Design the support for one end of a work shelf on the front of a barbecue smoker. Two are used on each, 400 a year.

Positions are from the axis of the smoker's drum, 610 mm outside, to which the part is welded.
- The shelf is a downturned tray of 2 mm sheet, its top 89 mm below the axis, reaching from 300 to 620 mm in front. The support lies against the inside of its end wall, which is flat from 4.5 to 32 mm below the top, and must not show under it beyond 330 mm in front. The tray's back wall is cut away for 14 mm from each end, to let the support through to the drum.
- Two M6 screws hold the tray, 340 and 592 mm in front and 107 mm below the axis.
- A stiffening strip, 20 x 3 x 57.5 mm, is welded upright under the tray with its back 319 mm in front of the axis.
- Worst load: a person leaning on the shelf's corner, 500 N down at 610 mm.
- Outdoors, on a drum at about 125 °C.

The tray's end wall leaves 27.5 mm of flat height, so the arm can hardly be deeper than the 26 mm I give it. Strength has to come from thickness and grade. At the arm's root the lean gives 500 N x 291 mm = 146 Nm. In 8 mm plate the section modulus is 901 mm³ and the stress 161 MPa. S355 carries that with a factor of two; 6 mm would see 215 MPa.

The arm runs out to 610 mm, under the load. The screw holes, 6.6 mm, lie within a millimetre of its mid-height, where bending stress is lowest.

Behind the arm the plate deepens to 88 mm and is cut to the drum's radius, which spreads the moment over a tall weld. A 5 mm radius eases the corner under the arm, and the straight front edge below it takes the strip. The whole outline is one laser cut.

The model, in CadQuery:

```python
"""Shelf bracket."""

import cadquery as cq

HEAVY = 8
BRIGHT, BRIGHT_BEND_R = 2, 2.5  # stainless steel
SCREW_HOLE = 6.6
R = 305
CHAMBER_Z = 930
SHELF_Y = -460
SHELF_TOP = 841
SHELF_SCREWS, SHELF_SCREW_DROP = (-132, 120), 18
STAY_FRONT = -319
STAY_BOTTOM = 748
STAY_TIP, STAY_ARM, STAY_ROOT_R = -610, 26, 5  # an arm inside the shelf bears a lean of 500 N on its corner
STAY_ARM_TOP = SHELF_TOP - CHAMBER_Z - BRIGHT - BRIGHT_BEND_R

bottom, under = STAY_BOTTOM - CHAMBER_Z, STAY_ARM_TOP - STAY_ARM
bracket = (
    cq.Workplane("XY")
    .polyline([(STAY_FRONT, bottom), (0, bottom), (0, STAY_ARM_TOP), (STAY_TIP, STAY_ARM_TOP), (STAY_TIP, under), (STAY_FRONT, under)])
    .close()
    .pushPoints([(SHELF_Y + y, SHELF_TOP - CHAMBER_Z - SHELF_SCREW_DROP) for y in SHELF_SCREWS])
    .circle(SCREW_HOLE / 2)
    .extrude(HEAVY)
    .edges("|Z")
    .edges(cq.selectors.NearestToPointSelector((STAY_FRONT, under, HEAVY / 2)))
    .fillet(STAY_ROOT_R)
    .cut(cq.Workplane("XY").circle(R).extrude(HEAVY))
)

result = bracket
```
